- Turns the throw of a spring-driven pin into the stroke of a contact carrier, and insulates the drive from live poles.
- Datum: switch axis on the mounting plate; z outward; contacts open.
- Input: 6 mm steel pin, end at z 51.2, swinging 90° about x 49, y −5 at radius 22, from 47° to 137°. The slide must rest for the first 45° or so, then travel 15 toward the axis; likewise on return.
- Output: 8 mm rollers at x 38 and 111.4, z 44, |y| 6–10, pushed 7.5 toward the plate. The gap closes after 5.5. Springs push back with about 350 N and must not reopen the contacts.
- Bearing: 5 mm needles at x 30.5 and 109.5, under a fixed face at z 58.
- Room: below z 49.5, |y| from 6, where the carrier runs, to 10.6, down to z 29; above, y −12.8 to 22.8.
- 20,000 a year.

Two cheeks, 4 thick, carry the roller slots. Each slot is steep over the gap, about 40°, where only light opening springs resist, and about 23° over the last part, where the contact springs load up. It ends behind a crest 0.2 high, so the springs themselves hold the slide home.

The head above has a window longer than the pin by about 16 mm. That is the free play that keeps the slide still early in each swing. The window's floor, 1.2 thick, stays closed, so the steel pin never faces a pole.

The springs' 350 N presses the head outward onto two needles. They roll half as far as the slide, so their cages are 7.5 longer than a needle needs.

Glass-filled polyamide insulates and keeps the moving mass low. The head is cored to even walls, and two mould slides form the cam slots.

The part in CadQuery (millimetres):

```python
"""Cam slide. Its head rolls on two needles under a fixed face, and shuts the steel pin off from the poles."""

from math import cos, radians, sin
import cadquery as cq

DRAFT, WALL = 0.5, 2.5
BODY_W, SINGLE_W, PITCH = 112, 37.5, 36
BODY_X, SINGLE_X = BODY_W / 2, BODY_W + SINGLE_W / 2
TRIPLE = (-PITCH, 0, PITCH)
POLES = [BODY_X + x for x in TRIPLE] + [SINGLE_X]
RIB = 2.2
DECK = 49.5
GUIDE_Z = 29
GAP = 5.5
WIPE = 2
CARRIER_H = 12
CARRIER_PIN_Z = 44
PARTITIONS = [(a + b) / 2 for a, b in zip(POLES, POLES[1:])]
CARRIER_PINS = PARTITIONS[::2]
PIN = 6
TROUGH_BACK = 58
ROCKER_X = 49
ROCKER_Y = -5
SWING = 90
CAM_R = 22
CAM_ANGLE = 47
CAM_KNEE, CAM_CREST, CAM_STROKE, CREST_RISE = 6.3, 12.6, 15, 0.4
ROLLER_D = 8
ROLLER_L = 4
NEEDLE = 5
NEEDLES = (30.5, 109.5)
SLIDE_Z, SLIDE_W, SLIDE_Y = DECK + 0.3, 35, 5


def spoke(r, angle):
    return cq.Vector(r * cos(radians(angle)), r * sin(radians(angle)), 0)


CHEEK_Y = CARRIER_H / 2 + 0.25


def cam_slot():
    """Steep over the gap, gentle over the wipe, then past a crest, behind which the contact springs hold the slide home."""
    z = CARRIER_PIN_Z - 0.1
    path = cq.Wire.makePolygon(
        [
            cq.Vector(0, 0, z),
            cq.Vector(CAM_KNEE, 0, z - GAP + 0.3),
            cq.Vector(CAM_CREST, 0, z - GAP - WIPE - CREST_RISE),
            cq.Vector(CAM_STROKE, 0, z - GAP - WIPE),
        ]
    ).fillet(6)
    return (
        cq.Workplane("XZ")
        .add(path)
        .toPending()
        .offset2D(ROLLER_D / 2 + 0.1)
        .extrude(CARRIER_H, both=True)
    )


top, track, half = TROUGH_BACK - 0.4, TROUGH_BACK - NEEDLE, 10.25
cages = [(x - NEEDLE / 2 - 0.2, x + NEEDLE / 2 + CAM_STROKE / 2 + 0.2) for x in NEEDLES]
x0, x1, edge = cages[0][0] - WALL, CARRIER_PINS[1] + CAM_STROKE + ROLLER_D / 2 + 3, SLIDE_Y + SLIDE_W / 2 - 2.2
off, on = [cq.Vector(ROCKER_X, ROCKER_Y, 0) + spoke(CAM_R, CAM_ANGLE + a) for a in (0, SWING)]
window = on.x + CAM_STROKE - PIN / 2 - 0.1, off.x + PIN / 2 + 0.1  # lost motion: the pin meets the slide about halfway through its swing
cells = [*cages, (window[1] + 3, cages[1][0] - WALL), (cages[1][1] + WALL, x1 - WALL)]
pockets = [(*cell, *row, track) for cell in cells for row in ((-half, half), (half + RIB, edge))]
pockets += [(*window, -half, on.y - PIN, track), (*window, on.y - PIN / 2 - 0.4, edge, SLIDE_Z + 1.2)]

slide = (
    cq.Workplane("XY", origin=((x0 + x1) / 2, SLIDE_Y, SLIDE_Z))
    .rect(x1 - x0, SLIDE_W)
    .extrude(top - SLIDE_Z, taper=DRAFT)
)
cheek_y = CHEEK_Y + ROLLER_L / 2
for y in (-cheek_y, cheek_y):
    slide = slide.union(
        cq.Workplane("XY", origin=((x0 + x1) / 2, y, SLIDE_Z))
        .rect(x1 - x0, ROLLER_L)
        .extrude(GUIDE_Z + 0.3 - SLIDE_Z, taper=DRAFT)
    )
for xa, xb, ya, yb, floor in pockets:
    plan = cq.Sketch().rect(xb - xa, yb - ya).vertices().fillet(0.5)
    slide = slide.cut(
        cq.Workplane("XY", origin=((xa + xb) / 2, (ya + yb) / 2, top))
        .placeSketch(plan)
        .extrude(floor - top, taper=DRAFT)
    )
for x in CARRIER_PINS:
    slide = slide.cut(cam_slot().translate((x, 0, 0)))

result = slide
```
